- One of four mounts that carry a 3.7 g circuit board above a deck and keep rotor vibration from its motion sensor.
- The rotors shake the deck at 440 Hz in hover. The board's up-and-down resonance should stay below 220 Hz.
- Datum: the deck's upper face, z = 0; mm.
- Deck: 0.8 thick, hole 2.2 diameter, its upper edge countersunk by 0.25.
- Board: 0.8 thick, underside z 3.0, hole 2.2 diameter on the same axis.
- Free height: 3 below the deck and 2 above the board; free diameter 4.
- Fitted by hand, without tools or loose hardware, and must hold when the craft drops 1.5 m.
- Indoors, 5 to 35 °C.
- 800,000 a year.

The mount has to be soft, yet hold itself in both plates. Silicone of 30 Shore A does both. It is pressed in a mould that parts along the axis, so the flanges and heads are no undercuts.

The waist sets the spring: 1.7 mm diameter, 1.9 mm between flanges. With a modulus near 1 MPa that is 1.0 x 2.27 / 1.9 = 1.2 N/mm. Four of them under 3.7 g resonate at about 180 Hz, and pass about a fifth of the shake at 440 Hz.

Flanges of 3.6 mm diameter keep the plates 3.0 mm apart. A 2.3 mm neck fills each 2.2 mm hole. It is 0.7 mm long in a 0.8 mm plate, so the plate is lightly pinched. The heads are 3.2 mm wide and taper, so they can be pushed through. Both ends are the same, so it cannot go in upside down.

The model, in CadQuery:

```python
"""Damper. A stud of 30 Shore A that buttons into deck and board, either way up. Its slim waist keeps the rotors' vibration from the motion sensor:
on four of them the board bounces at under 200 Hz, and the rotors hover at 440.
The origin is the stud's middle, 1.5 above the deck's upper face. RING_Z (the deck's underside), DECK_Z and BOARD_Z are heights in the whole craft, and only their differences count here."""

import cadquery as cq

RING_Z = 18.5
DECK_T = 0.8
DECK_Z = RING_Z + DECK_T
BOARD_Z = 22.3
BOARD_T = 0.8
DAMPER_D, DAMPER_WAIST, DAMPER_FLANGE, DAMPER_HEAD_D, DAMPER_HEAD_H = 3.6, 1.7, 0.55, 3.2, 1.2
DAMPER_HOLE = 2.2
DAMPER_SQUEEZE = 0.05

half, neck, head = (BOARD_Z - DECK_Z) / 2, DAMPER_HOLE / 2 + DAMPER_SQUEEZE, DAMPER_HEAD_D / 2
waist, flange, under, over = DAMPER_WAIST / 2, half - DAMPER_FLANGE, half + DAMPER_SQUEEZE, half + BOARD_T - DAMPER_SQUEEZE
side = [(waist, flange - 0.2), (waist + 0.2, flange), (DAMPER_D / 2, flange), (DAMPER_D / 2, under), (neck, under), (neck, over),
        (head, over), (head, over + 0.4), (waist - 0.2, over + DAMPER_HEAD_H), (0, over + DAMPER_HEAD_H)]
section = cq.Workplane("XZ").polyline([*side, *[(r, -z) for r, z in side[::-1]]]).close()
damper = section.revolve(360, (0, 0), (0, 1))

result = damper
```
